A 250 mL glass reaction flask hangs by its middle neck, which also takes a condenser or stirrer guide. Depths are measured down from the rim, on the neck's axis.

- Takes a 24/40 cone to ASTM E676: 24 mm at the mouth, 1:10 taper on diameter, ground length 40 ±1.5 mm. The cone must never bottom.
- Takes a clip made for a 32.5 mm rim over a 28.5 mm neck.
- Padded clamp jaws, 25 mm high, grip it below the clip's rim.
- At 58 mm depth it is flame-sealed to a borosilicate 3.3 bulb. The bulb's lip is 33.6 mm outside and 27.9 mm inside there, and continues a flare of 7 mm outside and 9.5 mm inside radius, centred 22.5 mm off the axis at 53.9 mm depth.
- Carries 4.5 N hanging, 10 N sideways at the rim, and full vacuum.
- The seal's heat must not distort the ground length.
- Yearly need: 3,000.

Two things compete for the 58 mm: the ground joint, and distance from the flame. The socket takes 41 mm, of which about 39.2 mm is seat after rounding, and 17 mm is left above the seal.

The glass must match the bulb, so it is borosilicate 3.3. The neck is tooled hot on a glass lathe, annealed, then ground while loose, so a bad seat scraps only this piece.

Below the seat the bore opens from about 20 to 26 mm. The cone's tip stays free and the grinding tool can run out. The tube there is 31 mm with a 2.5 mm wall, and its foot flares to meet the bulb's lip.

A round bead, 32.5 mm across, holds the clip. Under it the outside tapers from 28.5 to 25.5 mm over 35 mm, so a slipping neck wedges in the clamp. At that waist a 10 N side pull gives 410 N mm over about 1,020 mm³, or 0.4 MPa, far below the 7 MPa I allow.

CAD program (build123d, mm):

```python
"""Centre neck."""

from math import radians, sqrt, tan
from build123d import *

BULB_D = 85
WALL = 2.5  # heavy wall for vacuum, leaving 268 mL in the sphere
CENTRE_TUBE_D = 31
CENTRE_RIM = 98
CENTRE_SEAM = 40  # the ring seal, in the flare
FLARE_R = 7
MOUTH_D = 24
TAPER = 1 / 10  # on the diameter
SOCKET_LENGTH = 41  # the lead-in and the seat, 40 +-1.5 long
LEAD_IN_R = 1  # fire-polished mouth
SOCKET_TOP_D = 28.5
SOCKET_FOOT_D = 25.5
WAIST_R = 2.5
SHOULDER_ANGLE = 30
SHOULDER_R = 10
BEAD_D = 32.5
BEAD_HEIGHT = 6
BEAD_R = 2.7
BEAD_UNDERSIDE = 1.8
BEAD_ROOT_R = 1
BULB_R = BULB_D / 2
FLARE_X = CENTRE_TUBE_D / 2 + FLARE_R
FLARE_TOP = sqrt((BULB_R + FLARE_R) ** 2 - FLARE_X ** 2)


def seat_r(depth):
    return (MOUTH_D - TAPER * depth) / 2


def shoulder_depth(tube_d):
    return SOCKET_LENGTH + (tube_d - SOCKET_FOOT_D) / 2 / tan(radians(SHOULDER_ANGLE))


def socket_outside(tube_d):
    """Corners (r, z, radius) from the tube up to the bead's top, with the rim at z = 0."""
    return [
        (tube_d / 2, -shoulder_depth(tube_d), SHOULDER_R),
        (SOCKET_FOOT_D / 2, -SOCKET_LENGTH, WAIST_R),
        (SOCKET_TOP_D / 2, -BEAD_HEIGHT, BEAD_ROOT_R),
        (BEAD_D / 2, BEAD_UNDERSIDE - BEAD_HEIGHT, BEAD_R),
        (BEAD_D / 2, 0, BEAD_R),
    ]


def socket_inside(tube_d, stock=0):
    """Corners of the bore from the tube up to the mouth; stock is left on the seat for grinding."""
    return [
        (tube_d / 2 - WALL, -shoulder_depth(tube_d), SHOULDER_R - WALL),
        (seat_r(SOCKET_LENGTH) - stock, -SOCKET_LENGTH, WAIST_R),
        (seat_r(0) - stock, 0, LEAD_IN_R + stock),
    ]


def beaded_socket(tube_d, depth):
    """A socket with its bead, its shoulder and its tube down to that depth under the rim."""
    corners = [
        (tube_d / 2, -depth, 0),
        *socket_outside(tube_d),
        *reversed(socket_inside(tube_d)),
        (tube_d / 2 - WALL, -depth, 0),
    ]
    with BuildPart() as socket:
        with BuildSketch(Plane.XZ):
            with BuildLine():
                FilletPolyline([c[:2] for c in corners], radius=[c[2] for c in corners], close=True)
            make_face()
        revolve(axis=Axis.Z)
    return socket.part


flare_z = FLARE_TOP - CENTRE_RIM
with BuildPart() as neck:
    # Flared foot, down to the ring seal
    with BuildSketch(Plane.XZ):
        with Locations((FLARE_X, flare_z)):
            Circle(FLARE_R + WALL)
            Circle(FLARE_R, mode=Mode.SUBTRACT)
            Rectangle(FLARE_X, FLARE_TOP - CENTRE_SEAM, align=Align.MAX, mode=Mode.INTERSECT)
    revolve(axis=Axis.Z)
    add(beaded_socket(CENTRE_TUBE_D, -flare_z))

result = neck.part
```
